This support holds a satellite receiver with an inertial unit on top of a gear case inside a rover. The datum is the case's top face, under the middle of the unit.

- The unit is 38 x 38 x 11 mm with corners of 8 mm radius, and weighs 25 g.
- The plastic lid's underside is 27.8 mm above the case and can dish by 3 mm under a hand.
- Frame rails nearby rise to 23.8 mm. The aerial in the unit's top should stand above them.
- Two M3 screws of the case are free to hold the support, 16 mm behind the middle and 40 mm to each side. They can be 10 mm long.
- The unit must keep its heading to about a degree, also after it has been taken out and put back.
- One is needed.

Height and heading are all this piece has to give. The lid leaves 27.8 - 3 - 11 = 13.8 mm under the unit, so the seat is a block of that height, and the aerial's face ends 1 mm above the rails.

For one small piece near an aerial I print PETG. It stands on its flat floor and needs no supports.

A rim, 1.6 mm thick and 1.6 mm high, runs round the unit with 0.2 mm of play on each side. Over the 22 mm of straight edge between the rounded corners, that lets the unit turn by about a degree at most, and adhesive then fixes it.

A bar 10 mm wide and 3 mm thick crosses the block 16 mm behind its middle and ends in two ears with 3.4 mm holes. The ears are thin so that the 10 mm screws still reach well into the case.

The model, in OpenSCAD:

```openscad
// Navigator seat. On the gear case, under two screws of its cover: lifts the receiver's aerial above the frame rails. Its rim keeps the inertial unit's heading.

$fn = 96;

CLEAR = 3.4;  // clearance hole, M3
BAR = 20;
RAIL_Z = 56;
TOP_Z = RAIL_Z + BAR / 2;
SHEET = 1.2;
GASKET_GAP = 4;  // from the rails' top to the lid's underside
LID_Z = TOP_Z + GASKET_GAP;
// plates, and the room between them
CASE_T = 10;
CASE_X = 44;
CASE_Z = 41;
CASE_SCREW_X = CASE_X + CASE_T / 2;
COVER_SCREW_Y = 40;
NAVIGATOR = [38, 38, 11];
NAVIGATOR_R = 8;
AERIAL_TOP = LID_Z - 3;  // the unit ends just above the rails, and clears the plastic lid when a hand dishes it
STAND_RIB = 1.6;
STAND_PLAY = 0.2;
NAVIGATOR_X = 33;
NAVIGATOR_Z = AERIAL_TOP - NAVIGATOR[2];
SEAT_Z = CASE_Z + SHEET;
SEAT_EAR_W = 10;
EAR_T = 3;

height = NAVIGATOR_Z - SEAT_Z;
screw_x = CASE_SCREW_X - NAVIGATOR_X;
room = NAVIGATOR[0] + 2 * STAND_PLAY;
radius = NAVIGATOR_R + STAND_PLAY;
eps = 0.01;

module rounded_square(size, r) {
    offset(r = r)
        square(size - 2 * r, center = true);
}

module at_screws() {
    for (y = [-COVER_SCREW_Y, COVER_SCREW_Y])
        translate([screw_x, y])
            children();
}

module seat() {
    difference() {
        union() {
            difference() {
                linear_extrude(height + STAND_RIB)
                    rounded_square(room + 2 * STAND_RIB, radius + STAND_RIB);
                translate([0, 0, height])
                    linear_extrude(STAND_RIB + eps)
                        rounded_square(room, radius);
            }
            linear_extrude(EAR_T)
                hull()
                    at_screws()
                        circle(d = SEAT_EAR_W);
        }
        at_screws()
            translate([0, 0, -eps])
                cylinder(h = EAR_T + 2 * eps, d = CLEAR);
    }
}

seat();
```
